- A robot's turret must stop at 90° either way. This part hangs from the turning plate, trips a proximity switch and then meets a fixed block.
- Datum: the underside of the 5 mm plate, at a 6.6 mm hole 183 mm from the turret's axis.
- Stop blocks: from 15.7 to 35.7 mm below the plate. Their near edges are placed for a part that reaches 6 mm either side of the hole's axis.
- Switches: 12 mm high, centred 25.7 mm below the plate, with faces 191.2 mm from the turret's axis. They sense metal up to 5 mm away.
- Load: 220 N sideways from a stalled turret motor, in either direction.
- It is held from above, where a low screw head is acceptable.
- Quantity: one a year.

The part is struck from both sides and seen by switches on both sides, so a round pin suits it: it works the same however it is turned. The blocks ask for 6 mm either side, hence 12 mm bright bar. It then passes the switches with 191.2 − 189 = 2.2 mm, well within their range.

At 32 mm long it covers the switch's full height and overlaps the block by 16 mm.

The blow lands about 24 mm below the plate, so 220 N gives 5.3 N m. Round the threaded hole that is about 33 MPa, low for C45. To keep the pin from rocking, its 12 mm face must stay pressed all round the plate's 6.6 mm hole. For that the screw must clamp with about 8 × 5.3 × 12 / (12² + 6.6²) = 2.7 kN, which an M6 exceeds easily.

So the upper end is faced square and tapped M6, 14 mm deep. The lower end has a 0.5 mm chamfer.

CAD program (CadQuery, mm):

```python
"""Dog."""

import cadquery as cq

PITCH = {3: 0.5, 4: 0.7, 5: 0.8, 6: 1.0}
BREAK = 0.5  # lead-in chamfer
DOG_D = 12
DOG_L = 32


def tap_blind(piece, d, depth):
    """A blind tapped hole down from the top of the piece. It has the thread's diameter."""
    return (
        piece.faces(">Z").workplane(origin=(0, 0, 0)).hole(d, depth)
        .faces(">Z").workplane(origin=(0, 0, 0)).hole(d - PITCH[d], depth + 3 * PITCH[d])
    )


piece = (
    cq.Workplane("XY")
    .circle(DOG_D / 2)
    .extrude(-DOG_L)
    .faces("<Z")
    .edges()
    .chamfer(BREAK)
)

result = tap_blind(piece, 6, 14)
```
